The frame carries four port modules of a patch panel in a 19 inch rack, held by M6 screws on centres of 465.1 x 31.75 mm, in 44.45 mm of height and with 450 mm clear between the posts. From the panel's centre the modules sit at 110 mm pitch; in each, a group of jacks 92.5 x 16.5 mm passes through 2 mm below the middle, two 5.3 mm bosses pass on the middle line at 49.5 mm either side, and flat bodies 109.6 x 36 mm are clamped to front and rear, with covers starting 13.5 mm behind the rear face. A punch-down tool pushes any module forward with 150 N, up to 14.5 mm off the middle, hands hold the panel by its ends, and 100,000 are needed a year for dry indoor use.

Between the rack screws the blow makes 150 × 465.1 / 4 = 17.4 N·m. A flat sheet with these windows is far too weak, so the frame is a channel of 1.5 mm S355 steel. Its flanges reach 13 mm back, 0.5 mm short of the covers, and bring the bending stress to about 110 MPa before twist.

A progressive die suits the volume and the single thickness. The inside bend radius of 2.25 mm leaves exactly 36 mm flat for the clamped bodies. Reliefs 2 mm wide separate flanges from ears and leave a root 34.5 mm wide.

Each window is 93.4 x 17.4 mm, about 0.45 mm clear of the jacks all round, with a 5.7 mm lobe at each end for a boss. Keeping it that small saves steel beside the ears. The rack holes are 11 x 7 mm slots. Edges of ears, slots and flanges are broken by 0.25 mm for the hands, and the frame is coated black.

CAD program (FreeCAD, mm):

```python
"""Frame."""

import FreeCAD as App
import Part
from FreeCAD import Vector

PANEL_L, PANEL_H, SHEET, EAR_R = 482.6, 43.5, 1.5, 4.5
RACK_X, RACK_Y, RACK_SLOT = 465.1, 31.75, (11, 7)
MODULES, MODULE_PITCH = 4, 110
FLANGE_L, FLANGE_D, BEND_R = MODULES * MODULE_PITCH, 13, 2.25  # depth and radius
FLAT_Y = PANEL_H / 2 - SHEET - BEND_R  # where the bends begin
RELIEF_W = 2
EDGE_BREAK = 0.25  # on the cut edges of ears, rack slots and flanges, which the hand meets
RELIEF_X, RELIEF_Y = (FLANGE_L + RELIEF_W) / 2, FLAT_Y + (RELIEF_W - SHEET) / 2  # centre of a relief's round end
PORT_Y = -2
WINDOW, WINDOW_R, LOBE_W = (93.4, 17.4), 1, 5.7  # in the frame: for the jacks, and at each end for a boss
SCREW_PITCH = 99


def block(length, width, height=SHEET, z=-SHEET):
    return Part.makeBox(length, width, height, Vector(-length / 2, -width / 2, z))


def slot(length, width):
    x, r, z = (length - width) / 2, width / 2, -SHEET
    outline = [
        Part.LineSegment(Vector(-x, -r, z), Vector(x, -r, z)),
        Part.Arc(Vector(x, -r, z), Vector(x + r, 0, z), Vector(x, r, z)),
        Part.LineSegment(Vector(x, r, z), Vector(-x, r, z)),
        Part.Arc(Vector(-x, r, z), Vector(-x - r, 0, z), Vector(-x, -r, z)),
    ]
    wire = Part.Wire([curve.toShape() for curve in outline])
    return Part.Face(wire).extrude(Vector(0, 0, SHEET))


def at_corners(shape, x, y):
    return [shape.translated(Vector(i * x, j * y, 0)) for i in (-1, 1) for j in (-1, 1)]


def upright_edges(shape):
    return [edge for edge in shape.Edges if edge.BoundBox.ZLength > SHEET / 2]


def long_edges(shape, z):
    return [
        edge
        for edge in shape.Edges
        if edge.BoundBox.XLength > FLANGE_L / 2 and abs(edge.CenterOfMass.z - z) < 1e-3
    ]


ears = block(PANEL_L, PANEL_H)
ears = ears.makeFillet(EAR_R, upright_edges(ears))
ears = ears.cut(at_corners(slot(*RACK_SLOT), RACK_X / 2, RACK_Y / 2))
ears = ears.makeChamfer(EDGE_BREAK, [edge for edge in ears.Edges if edge.BoundBox.ZLength < SHEET / 2])
ears = ears.cut(block(FLANGE_L, PANEL_H))

channel = block(FLANGE_L, PANEL_H, FLANGE_D + SHEET)
channel = channel.makeFillet(BEND_R + SHEET, long_edges(channel, -SHEET))
inside = block(FLANGE_L, PANEL_H - 2 * SHEET, FLANGE_D, 0)
inside = inside.makeFillet(BEND_R, long_edges(inside, 0))
channel = channel.cut(inside)
channel = channel.makeChamfer(EDGE_BREAK, long_edges(channel, FLANGE_D))

# no larger than the jacks, so that the ears keep a wide root
window = block(*WINDOW).translated(Vector(0, PORT_Y, 0))
window = window.fuse(slot(SCREW_PITCH + LOBE_W, LOBE_W)).removeSplitter()
window = window.makeFillet(
    WINDOW_R,
    [edge for edge in upright_edges(window) if abs(abs(edge.CenterOfMass.x) - WINDOW[0] / 2) < 1e-3],
)
windows = [
    window.translated(Vector((i - (MODULES - 1) / 2) * MODULE_PITCH, 0, 0)) for i in range(MODULES)
]

relief = slot(PANEL_H - 2 * RELIEF_Y + RELIEF_W, RELIEF_W).rotated(Vector(0, 0, 0), Vector(0, 0, 1), 90)
reliefs = at_corners(relief, RELIEF_X, PANEL_H / 2)

result = ears.fuse(channel).removeSplitter().cut(windows).cut(reliefs).removeSplitter()
Part.show(result)
```
